Please design the upper deck of a six-rotor drone's hub. Datum is the hub's centre, x forward.

Six arm seats stand under it at 30, 90, 150 degrees and so on. Each takes four 2.9 mm tapping screws, 84 and 110 mm out and 22.5 mm to either side of its line. At full lift an arm pushes its seat inward against the deck with 240 N. The arms' catches start 116.1 mm out.

On top stand a flight controller, 56 x 42 mm, taped down round (40, 0); an inertial unit with two 2.6 mm pegs at (-14, ±15), which set its direction; and a mast foot with an M3 screw at (-33.3, -68.3) and a 2 mm dowel 6.8 mm ahead of it. Wires come up from the board below at 60 degrees, about 59 mm out. Below the deck at 240 degrees lies the battery plug, its grip 86 to 110 mm out; fingers must reach it.

Dry outdoor use; 1,000 a year.

The deck is a flat plate loaded mostly in its own plane, so I rout it from 1.5 mm phenolic laminate, which is cheap and light and needs no tool of its own. An arm's 240 N spreads over four screws: 60 N on 2.9 x 1.5 mm is 14 MPa.

The outline is a hexagon that ends 116 mm out at each arm, just short of the catches. Between the arms it is hollowed to 95 mm, so 15 mm of the battery plug's grip stands free. The hollows still leave over 4 mm of land beside the outer seat screws.

Six windows of 30 x 14 mm lie 59 mm out. The one at 60 degrees passes the wires; the others save weight. Peg holes are 2.8 mm and the dowel's is 2.05, since the compass on the mast must face forward more exactly than a loose screw hole would hold it.

CAD program (build123d, mm):

```python
"""Top plate."""

import math
from build123d import *

def polar(radius, angle, about=(0, 0)):
    return about[0] + radius * math.cos(math.radians(angle)), about[1] + radius * math.sin(math.radians(angle))


def tan(angle):
    return math.tan(math.radians(angle))


SIDES = (1, -1)  # left, right; x is forward
CLEAR = {2: 2.2, 2.2: 2.5, 2.5: 2.8, 2.9: 3.2, 3: 3.4}
ARMS = [30 + 60 * k for k in range(6)]
MOUTH_R = 116
WAIST_R, WAIST_ARC = 95, 39
TOP_T = 1.5
SEAT_HOLES = [(x, s * 22.5) for x in (-32, -6) for s in SIDES]
WINDOW_R, WINDOW = 59, (30, 14)
PEGS = [(-8, s * 15) for s in SIDES]
PEG_HOLE = 2.8
INERTIAL_AT = (-6, 0)
MAST_AT = polar(76, 244)
MAST_DOWEL = (6.8, 0)
DOWEL_SLIP = 2.05
UP = (Align.CENTER, Align.CENTER, Align.MIN)


def slots(length, width, places, angle=0, plane=Plane.XY):
    with BuildSketch(plane) as sketch:
        with Locations(*places):
            SlotOverall(length, width, rotation=angle)
    return sketch.sketch


def boss(d, start, end, places=((0, 0),), plane=Plane.XY, draft=0, mode=Mode.ADD):
    """Round bosses square to the plane, d across at start and narrowing by the draft toward end."""
    length = abs(end - start)
    with Locations(*[plane.location * Pos(x, y, start) * Rot(0 if end > start else 180, 0, 0) for x, y in places]):
        if draft:
            Cone(d / 2, d / 2 - length * tan(draft), length, align=UP, mode=mode)
        else:
            Cylinder(d / 2, length, align=UP, mode=mode)


def hole(d, start, end, places=((0, 0),), plane=Plane.XY, draft=0, lead_in=0):
    boss(d, start, end, places, plane, draft, Mode.SUBTRACT)
    if lead_in:
        boss(d + 2 * lead_in, start, start + math.copysign(2 * lead_in, end - start), places, plane, 45, Mode.SUBTRACT)


def cut(sketch, amount, **how):
    extrude(sketch, amount, mode=Mode.SUBTRACT, **how)


def hub_outline():
    with BuildSketch() as sketch:
        RegularPolygon(MOUTH_R, 6, major_radius=False)
        with PolarLocations(WAIST_R + WAIST_ARC, 6):
            Circle(WAIST_ARC, mode=Mode.SUBTRACT)
        fillet(sketch.vertices(), 3)
        with PolarLocations(MOUTH_R, 6, ARMS[0]), Locations(*SEAT_HOLES):
            Circle(CLEAR[2.9] / 2, mode=Mode.SUBTRACT)
    return sketch.sketch


with BuildPart() as plate:
    extrude(hub_outline(), TOP_T)
    cut(slots(*WINDOW, PolarLocations(WINDOW_R, 6).local_locations, 90), TOP_T)
    hole(CLEAR[3], 0, TOP_T, [MAST_AT])
    hole(DOWEL_SLIP, 0, TOP_T, [MAST_DOWEL], Plane(Pos(*MAST_AT)))
    hole(PEG_HOLE, 0, TOP_T, PEGS, Plane(Pos(*INERTIAL_AT)))

result = plate.part
```
